Water at 6 bar leaves a boom through an upright stainless pipe, 15 mm in diameter, that plugs into the boom's flat top. The pressure tries to push the pipe out. This part holds it down and closes the O-ring's groove.

Datum: the pipe's axis at the top face, y along the boom toward its free end.

- The groove is 18.2 mm in diameter and widens to 19.2 mm at the face.
- The boom is 25 mm wide, and nothing should overhang it.
- Two M4 threads wait at x = ±8, y = 14, for screws 12 mm long. They have 7.5 mm of thread.
- Above the part, the pipe bends toward negative y and blocks a screwdriver on that side.

The pipe and this part are joined permanently before fitting. Outdoor use; 200 a year.

Pressure on the 18.2 mm groove lifts with 0.6 × 260 = 156 N. Both screws have to lie on one side of the pipe, so the plate pries on its end beyond them: 156 × 21 / 7 = 468 N, or 234 N per screw.

I cut the plate by laser from 6 mm stainless 304, which can be silver-soldered to the pipe, and drill it in a jig. Along the screw line it bends with 156 × 14 / 90 = 24 MPa. At 6 mm thick it also leaves 6 mm of each screw in the boom, within the 7.5 mm of thread.

The pipe's hole is 15.1 mm, a gap that solder fills. The outline is 24 × 35 mm: it covers the groove all round, stays inside the boom's width, and runs from y = -14 to 21, so that the prying edge lies 7 mm beyond the screws. These have 4.5 mm holes.

The model, in FreeCAD:

```python
"""Riser flange."""

import FreeCAD as App
import Part
from FreeCAD import Vector

CLEAR = {3: 3.4, 4: 4.5, 5: 5.5, 6: 6.6, 8: 9}
BRAZE_GAP = 0.1
RISER_D = 15
FOOT_T = 6
FOOT_W = 24
FOOT_Y = (-14, 21)
FOOT_SCREWS = (8, 14)
FOOT_HOLES = [(s * FOOT_SCREWS[0], FOOT_SCREWS[1]) for s in (-1, 1)]

flange = Part.makeBox(FOOT_W, FOOT_Y[1] - FOOT_Y[0], FOOT_T, Vector(-FOOT_W / 2, FOOT_Y[0], 0))
corners = [e for e in flange.Edges if abs(e.CenterOfMass.z - FOOT_T / 2) < 1e-6]
flange = flange.makeFillet(3, corners)

flange = flange.cut(Part.makeCylinder((RISER_D + BRAZE_GAP) / 2, FOOT_T))
for x, y in FOOT_HOLES:
    flange = flange.cut(Part.makeCylinder(CLEAR[4] / 2, FOOT_T, Vector(x, y, 0)))

result = flange
Part.show(result)
```
